The robot reads magnetic strips and a 13.56 MHz tag in the floor mats through an opening in its aluminium chassis. I need the panel that closes this opening and carries the sensors on its upper face.

All positions count from the opening's centre. The opening is 190 mm square. Round it, the chassis has eight M3 threads at (±103, ±60) and (±60, ±103). Four sensor bars need M3 screws at (±60, ±80) and (±80, ±60), and the tag reader at (±32, 0). The chassis' underside is 15 mm above the mat. Screw heads are 1.65 mm high and must stay 10 mm above it. The sensors should sit no more than 20 mm up.

Apart from these light boards it only meets dust and the odd knock. Yearly need: 1,500.

Metal would screen the tag, so the panel is plastic. Polycarbonate takes knocks without cracking. The part is flat, so it is routed and drilled from sheet, with no mould to pay for.

It lies against the chassis from below, 222 mm square with 8 mm corners. That overlaps the opening by 16 mm all round and leaves 8 mm from the outer screws' centres to the edge.

The sheet is 3 mm thick. Its underside is then 12 mm above the mat, and the screw heads end at 10.35 mm. The upper face is level with the chassis' underside, 15 mm up, which puts the sensors on their boards at about 17 mm.

All eighteen holes are 3.4 mm, for M3: eight to the chassis, eight for the sensor bars and two for the tag reader. One drill does them all.

CAD program (CadQuery, mm):

```python
"""Sensor window."""

import math

import cadquery as cq

CLEAR = {3: 3.4, 4: 4.5, 5: 5.5, 6: 6.6}  # clearance holes
WINDOW_W = 222
WINDOW_T = 3
WINDOW_HOLES = [(a * u, b * v) for u, v in ((103, 60), (60, 103)) for a in (1, -1) for b in (1, -1)]
HALL_AT = 80
HALL_HOLE_PITCH = 120
TAG_READER_PITCH = 64


def pair(pitch, x=0, y=0):
    return [(x - pitch / 2, y), (x + pitch / 2, y)]


def turned(points, degrees):
    c, s = math.cos(math.radians(degrees)), math.sin(math.radians(degrees))
    return [(x * c - y * s, x * s + y * c) for x, y in points]


HALL_HOLES = [p for k in range(4) for p in turned(pair(HALL_HOLE_PITCH, 0, HALL_AT), 90 * k)]

window = (
    cq.Workplane("XY")
    .box(WINDOW_W, WINDOW_W, WINDOW_T, centered=(True, True, False))
    .edges("|Z")
    .fillet(8)
    .faces(">Z")
    .workplane(origin=(0, 0, 0))
    .pushPoints(WINDOW_HOLES + HALL_HOLES + pair(TAG_READER_PITCH))
    .hole(CLEAR[3])
)

result = window
```
